Job: take the drive from a small 10-tooth pinion and pass it to the shaft-like pinion on which this wheel is fixed, inside a steering servo.

1. Driving pinion: module 0.3, 25 degrees, profile shift +0.4, 9 mm away; reduction 5:1. Its teeth are 4.8 mm long.
2. Carrying pinion: 12 teeth of module 0.5, 25 degrees, profile shift +0.5, root circle 5.25 mm, turned down to 6.51 mm across the tips over a length of 3.4 mm, up to a shoulder.
3. The output shaft, 6.8 mm thick, passes 11.25 mm from the wheel's axis.
4. At stall the teeth carry 232 N; the wheel then passes on 1.7 N m.
5. Greased, about 400 rpm; 3,000 wheels a year.

Five to one against 10 teeth gives 50 teeth of module 0.3. A shift of -0.4 balances the pinion's and keeps the axes 9 mm apart. The tip circle is then 15.36 mm, which passes the output shaft with 0.17 mm to spare; there is no room for a coarser wheel.

The width is 3.4 mm, the full length of the pinion's stub, because 232 N on such small teeth needs all of it. The wheel is a plain disc of 16MnCr5, turned, broached, hobbed and case-hardened, with ground faces.

Its hole copies the pinion's 12 teeth. At 6.50 mm across, it grips the 6.51 mm tips and centres on them. The flanks have 0.015 mm of play, which retaining compound fills. Between the teeth the hole is 5.5 mm, clear of the pinion's root. The mouth is countersunk on the side that meets the shoulder.

The part in CadQuery (millimetres):

```python
"""Wheel 3."""

import math
import cadquery as cq


class Gear:
    def __init__(self, module, teeth, shift, backlash, pressure_angle, trim=0):
        self.module = module
        self.teeth = teeth
        self.shift = shift
        self.backlash = backlash
        self.pressure_angle = pressure_angle
        self.trim = trim


PINION_1 = Gear(0.3, 15, 0.7, 0.02, 20, 0.05)
PINION_2, WHEEL_3 = Gear(0.3, 10, 0.4, 0.01, 25, 0.1), Gear(0.3, 50, -0.4, 0.03, 25)
PINION_3 = Gear(0.5, 12, 0.5, 0.015, 25, 0.1)
WHEEL_3_T = 3.4
STUB_D = {PINION_1: 4.9, PINION_2: 3.3, PINION_3: 6.5}  # each pinion's teeth are turned down to a spline for its wheel
STUB_CORE_D = {PINION_1: 4.3, PINION_2: 2.6, PINION_3: 5.5}  # drilled size of the wheel's splined hole
FLANK_PLAY = 0.015
HOLE_EDGE = 0.05


def tip_d(gear):
    return gear.module * (gear.teeth + 2 + 2 * gear.shift - 2 * gear.trim)


def root_d(gear):
    return gear.module * (gear.teeth - 2.5 + 2 * gear.shift)


def half_tooth(gear, r):
    """Half the angle, in radians, that an involute tooth covers at radius r."""
    angle, pitch_r = math.radians(gear.pressure_angle), gear.module * gear.teeth / 2
    thickness = gear.module * (math.pi / 2 + 2 * gear.shift * math.tan(angle)) - gear.backlash
    local = math.acos(min(1, pitch_r * math.cos(angle) / r))
    return thickness / 2 / pitch_r + (math.tan(angle) - angle) - (math.tan(local) - local)


def polar(r, angle):
    return r * math.cos(angle), r * math.sin(angle)


def gear_outline(gear):
    """Involute teeth with round roots, the first of them on +X."""
    tip, root, pitch = tip_d(gear) / 2, root_d(gear) / 2, 2 * math.pi / gear.teeth
    foot = root + 0.3 * gear.module
    radii = [foot + (tip - foot) * k / 4 for k in range(5)]
    outline = cq.Workplane("XY").moveTo(*polar(foot, -half_tooth(gear, foot)))
    for k in range(gear.teeth):
        middle = k * pitch
        up, down = ([polar(r, middle + side * half_tooth(gear, r)) for r in radii] for side in (-1, 1))
        outline = (
            outline.spline(up[1:], includeCurrent=True)
            .threePointArc(polar(tip, middle), down[-1])
            .spline(down[-2::-1], includeCurrent=True)
            .threePointArc(polar(root, middle + pitch / 2), polar(foot, middle + pitch - half_tooth(gear, foot)))
        )
    return outline.close()


def splined_hole(pinion):
    """Corners of the broached hole that takes a pinion's turned-down teeth."""
    core, outer, pitch = STUB_CORE_D[pinion] / 2, STUB_D[pinion] / 2, 2 * math.pi / pinion.teeth
    flank = [(r, half_tooth(pinion, r) + FLANK_PLAY / r) for r in (core, (core + outer) / 2, outer)]
    tooth = [(r, -a) for r, a in flank] + [(outer, 0)] + flank[::-1]
    return [polar(r, k * pitch + a) for k in range(pinion.teeth) for r, a in tooth]


def wheel_hole(pinion, depth):
    """What is cut away, down from the origin, for a splined hole with a countersunk mouth."""
    core, mouth = STUB_CORE_D[pinion] / 2, STUB_D[pinion] / 2 + HOLE_EDGE
    countersink = cq.Solid.makeCone(mouth, core / 2, mouth - core / 2, dir=cq.Vector(0, 0, -1))
    return (
        cq.Workplane("XY")
        .polyline(splined_hole(pinion))
        .close()
        .extrude(-depth)
        .union(cq.Workplane(obj=countersink))
    )


gear = WHEEL_3
thickness = WHEEL_3_T
pinion = PINION_3

hole = wheel_hole(pinion, thickness)
result = gear_outline(gear).extrude(thickness).cut(hole.translate((0, 0, thickness)))
```
